- One electrode of an insect-killing grid. Two of the same part, end for end, interleave on one Ø60 circle, 175 mm high overall, with 3.7 kV peak between them.
- Datum: the electrode's own outer end, z along the axis, mm.
- Upper one: fits over a collar of Ø59.3, 21.5 deep, with eleven stop ribs 12.5 below the collar's root; two 2.2 screws, opposite each other, at z 4.5.
- Lower one: a 2.5 eyelet goes where a screw would.
- Two insulating cords, Ø1.6, run round the outside at z 26.5 and 148.5. They set the spacing and carry the lower electrode.
- A high-voltage lead is soldered to the lower one near its far end.
- Inside stands a lamp with a cap 43 wide; keep 5 clear.
- Damp air, sparks, cleaning with a brush.
- 200,000 a year.

Sparks and solder call for metal, and 200,000 a year pays for a progressive die. I blank a flat comb from 0.5 mm galvanised steel and wrap it round a mandrel.

Eleven strips 4 mm wide leave 4.6 mm to each neighbour once two combs interleave. Each strip ends at z 158, 8 mm short of the opposite 9 mm band.

A flat strip would bend easily under a brush. A bead 0.6 mm high raises its second moment of area from 0.042 to 0.17 mm⁴, about four times.

Two tangs are lanced in each strip. They step over the cords and bite 0.4 mm into them, which fixes the spacing. They open up and down by turns, so the comb cannot slide off. Lanced at their clinched height, 1.2 mm off the strip, they would be 0.4 mm too low to thread a 1.6 mm cord. So the die lances them 1.8 mm off the strip, as the model shows them, and they are pressed down to 1.2 on a mandrel once the cords are in.

The band's ends overlap at a 2.6 mm hole that takes either the screw or the eyelet. A 0.8 mm hole in one tip holds the lead's wire for soldering.

The model, in CadQuery:

```python
"""Grid comb."""

from math import cos, radians, sin, sqrt, tan
import cadquery as cq

SMALL_CLEAR = 2.6
SHEET, GRID_R, COMB_H, BAND_H, GRID_H = 0.5, 30, 158, 9, 175
STRIPS, STRIP_W, TIP_W, TIP_L = 11, 4, 2, 4
CORNER_R, LAP_R, LAP, LAP_GAP = 20, 29.75, 3, 0.05  # the band stays flat at each strip
BEAD_W, BEAD_L, BEAD_H = 0.8, 106, 0.6  # a bead for the strips' channel section
STRAND_D, STRAND_AT, STRAND_PLAY = 1.6, (26.5, 148.5), 0.2
TANG_W, TANG_L, TANG_H = 1.5, 6, SHEET + STRAND_D + STRAND_PLAY  # as lanced, to thread the cord; it is then clinched 0.6 lower
TANG_TURNS = [180 * (k % 2) for k in range(STRIPS)]  # tangs open up and down by turns, so no comb can slide off the strands
TAG_HOLE = 0.8  # the red lead is hooked through a strip's tip and soldered
STRIP_ANGLE = 360 / STRIPS
RED_STRIP, LOW_LAP = (-90 + k * STRIP_ANGLE for k in (1, 1.5))
BAND_RADII = [2 * SHEET, *[CORNER_R] * (STRIPS - 1), 2 * SHEET]


def polar(r, angle):
    return r * cos(radians(angle)), r * sin(radians(angle))


def band_corners(out=0):
    """The corners of a comb's band, so far outside its inner face, from the inner end of the lap round to the outer."""
    half, inner, outer = radians(STRIP_ANGLE / 2), LAP_R + out, LAP_R + SHEET + LAP_GAP + out
    knee = lambda x: (GRID_R + out - x * cos(half)) / sin(half)
    between = [polar((GRID_R + out) / cos(half), k * STRIP_ANGLE) for k in range(1, STRIPS)]
    return [(inner, -LAP), (inner, knee(inner)), *between, (outer, -knee(outer)), (outer, LAP)]


def rounded_line(path, corners, radii):
    """Draw on from the first corner to the last, rounding those between."""
    points = [cq.Vector(*corner) for corner in corners]
    for before, corner, after, radius in zip(points, points[1:], points[2:], radii):
        come, go = (corner - before).normalized(), (after - corner).normalized()
        trim = radius * tan(come.getAngle(go) / 2)
        start, end = corner - come * trim, corner + go * trim
        path = path.lineTo(start.x, start.y).tangentArcPoint((end.x, end.y), relative=False)
    return path.lineTo(*corners[-1])


def comb_strip(turn):
    """A beaded strip, lying flat, whose two tangs are turned by this angle."""
    side = [(STRIP_W / 2, BAND_H), (STRIP_W / 2, COMB_H - TIP_L - 2), (TIP_W / 2, COMB_H - TIP_L), (TIP_W / 2, COMB_H)]
    strip = (
        cq.Workplane("XY")
        .polyline(side + [(-x, y) for x, y in reversed(side)])
        .close()
        .pushPoints([(0, at) for at in STRAND_AT])
        .rect(TANG_W, TANG_L)
        .extrude(SHEET)
    )
    bead = (
        cq.Workplane("XY", origin=(0, GRID_H / 2, 0))
        .rect(BEAD_W + 2 * BEAD_H, BEAD_L + 2 * BEAD_H)
        .extrude(BEAD_H, taper=45)
    )
    strip = strip.union(bead.translate((0, 0, SHEET))).cut(bead)
    # Each tang steps up over its strand; once clinched, it bites a notch into it, which keeps the strip from sliding along.
    end, lean = TANG_H * (sqrt(2) - 1) - TANG_L, SHEET / 2 * tan(radians(22.5))
    tang = (
        cq.Workplane("YZ", origin=(0, TANG_L / 2, 0))
        .polyline([(-lean, 0), (lean, 0), (lean, SHEET), (lean - TANG_H, TANG_H + SHEET), (end, TANG_H + SHEET), (end, TANG_H), (-lean - TANG_H, TANG_H)])
        .close()
        .extrude(TANG_W / 2, both=True)
        .rotate((0, 0, 0), (0, 0, 1), turn)
    )
    for at in STRAND_AT:
        strip = strip.union(tang.translate((0, at, 0)))
    return strip


inside, outside = band_corners(), band_corners(SHEET)
band = rounded_line(cq.Workplane("XY").moveTo(*inside[0]), inside, BAND_RADII).lineTo(*outside[-1])
band = rounded_line(band, outside[::-1], [r + SHEET for r in reversed(BAND_RADII)])
comb = band.close().extrude(BAND_H)

upright = cq.Location(cq.Plane.named("YZ", (GRID_R, 0, 0)))
for k, turn in enumerate(TANG_TURNS):
    place = cq.Location((0, 0, 0), (0, 0, 1), (k + 0.5) * STRIP_ANGLE) * upright
    comb = comb.union(cq.Workplane(obj=comb_strip(turn).val().moved(place)))

screw_hole = (
    cq.Workplane("YZ", origin=(0, 0, BAND_H / 2))
    .circle(SMALL_CLEAR / 2)
    .extrude(2 * GRID_R, both=True)
)
tag_hole = (
    cq.Workplane("YZ", origin=(GRID_R, 0, COMB_H - TIP_L / 2))
    .circle(TAG_HOLE / 2)
    .extrude(2 * SHEET, both=True)
    .rotate((0, 0, 0), (0, 0, 1), RED_STRIP - LOW_LAP)
)

result = comb.cut(screw_hole).cut(tag_hole)
```
